A 95 kg drone lands on eight small feet clamped along its two skid tubes. Each foot is made of two of these pieces, one from either side of the tube.

- Skid: level tube, 28.575 mm outside, its axis 52 mm above the ground.
- The halves meet at the upright plane through the tube's axis, joined by M4 screws 22 mm above and below that axis.
- A rubber pad, 30 mm along the tube, 34 mm across and 10 mm thick, is bonded underneath.
- Load per foot at 2 g: 233 N up, with 117 N sideways at the ground.
- A foot must be replaceable without taking off the skid.
- Mud, water, stones.
- 4800 a year.

I make both halves the same, so that one mould serves all 4800. It is moulded in glass-filled nylon, PA6-GF30, which takes knocks and does not rust.

The upper part is a half collar, 3.5 mm thick and 30 mm long, bored 0.06 mm under the tube. It stops 0.5 mm short of the joint plane, so the screws close it on the tube.

Below, a 4 mm plate reaches down to 42 mm under the axis, where the 10 mm pad makes up the height. At the bottom it turns out into a flange 4 mm thick. Together the two flanges give a sole of 30 × 28 mm for the glue.

Sideways load bends the plates most at the lower screw hole: 117 × 30 / (2 × 68) = 26 MPa. The outline has slight draft, and everything draws one way, the 4.5 mm holes included.

The part in CadQuery (millimetres):

```python
"""Foot half. The tube's axis is X and the joint plane is z = 0. On the craft +y is up, so the sole faces -y."""

import cadquery as cq

INCH = 25.4
CLEAR = {3: 3.4, 4: 4.5, 5: 5.5, 6: 6.6, 8: 9}  # ISO 273 medium
DRAFT = 1
LEG_D = 1.125 * INCH
CLAMP_T = 3.5
CLAMP_GAP = 0.5
CLAMP_EAR = 22
CLAMP_GRIP = 0.06  # a collar's bore under its tube
FOOT_L = 30
SOLE = 42
EAR_TOP = CLAMP_GAP + CLAMP_T + 0.5

ears = (-SOLE, CLAMP_EAR + 6)
x, (y0, y1) = FOOT_L / 2, ears

# Half a collar for a tube along X, above the split at z = 0; its ears reach from ears[0] to ears[1]
ear_plate = cq.Workplane("XY", origin=(0, (y0 + y1) / 2, 0)).rect(2 * FOOT_L, y1 - y0).extrude(EAR_TOP)
bore = cq.Workplane("YZ", origin=(-FOOT_L, 0, 0)).circle((LEG_D - CLAMP_GRIP) / 2).extrude(2 * FOOT_L)
below = cq.Workplane("XY", origin=(0, 0, CLAMP_GAP)).rect(99, 99).extrude(-99)
collar = (
    cq.Workplane("YZ", origin=(-FOOT_L, 0, 0))
    .circle(LEG_D / 2 + CLAMP_T)
    .extrude(2 * FOOT_L)
    .union(ear_plate)
    .edges(cq.selectors.BoxSelector((-1, -18, EAR_TOP - 0.1), (1, 18, EAR_TOP + 0.1)))
    .fillet(0.9)
    .cut(bore)
    .cut(below)
)

# An outline at z = 0 that narrows upward
outline = (
    cq.Workplane("XY")
    .polyline([(-x, y0), (x, y0), (x, y1 - 7), (x - 6, y1), (6 - x, y1), (-x, y1 - 7)])
    .close()
    .extrude(LEG_D, taper=DRAFT)
)

sole = (
    cq.Workplane("XY", origin=(0, 2 - SOLE, CLAMP_GAP))
    .rect(FOOT_L, 4)
    .extrude(14 - CLAMP_GAP, taper=0.6)
)

ear_holes = (
    cq.Workplane("XY")
    .pushPoints([(0, CLAMP_EAR), (0, -CLAMP_EAR)])
    .circle(CLEAR[4] / 2)
    .extrude(EAR_TOP)
)

result = collar.intersect(outline).union(sole).cut(ear_holes)
```
